Eight posts hold the two decks of a small quadcopter apart.

- The decks are 2 mm thick and must stand 28 mm apart, face to face.
- An M3x8 screw comes through each deck into each end of the post.
- Moulded brackets are pressed over four of the posts. Their bores grip a round post of 6 mm over nearly its full height.
- The battery on the upper deck presses with up to 80 N, and four posts may have to carry it all.
- The posts are used outdoors in dry weather, and are undone for repairs.
- 24,000 are needed a year, all alike.

Round, short and wanted by the thousand, this is bar work: 6 mm 6061-T6, turned, tapped at both ends and anodised. The load is small. A post that takes 20 N over 21 mm² of metal around its thread sees about 1 MPa, so the bracket's bore and the screw set the diameter.

An M3x8 screw leaves 6 mm below a 2 mm deck. The thread is 7 mm deep, so the screw clamps the deck before it reaches the thread's end. The holes are drilled on to 12 mm, which gives the tap room and saves a little mass. About 2.5 mm of solid metal stays between the two drill points.

The outer edges have 0.3 mm chamfers, so that a bracket slides on without shaving its bore. Both ends are the same, so the post can't be fitted upside down.

The model, in CadQuery:

```python
"""Standoff."""

import math
import cadquery as cq

M3 = 3
M3_CORE = 2.5
LEAD_IN = 0.3
DECK_GAP = 28
STANDOFF_D, STANDOFF_THREAD, STANDOFF_DRILL = 6, 7, 12


def turned(points):
    """A round piece, from its half section through points (radius, height)."""
    return cq.Workplane("XZ").polyline(points).close().revolve(360, (0, 0), (0, 1))


def drill_point(diameter):
    return diameter / 2 / math.tan(math.radians(59))


def tapped_hole(thread, drill):
    """Half section of a blind M3 hole, from its mouth upward."""
    return [(0, drill + drill_point(M3_CORE)), (M3_CORE / 2, drill), (M3_CORE / 2, thread), (M3 / 2, thread), (M3 / 2, 0)]


r = STANDOFF_D / 2
end = tapped_hole(STANDOFF_THREAD, STANDOFF_DRILL) + [(r - LEAD_IN, 0), (r, LEAD_IN)]
standoff = turned(end + [(x, DECK_GAP - z) for x, z in reversed(end)])

result = standoff
```
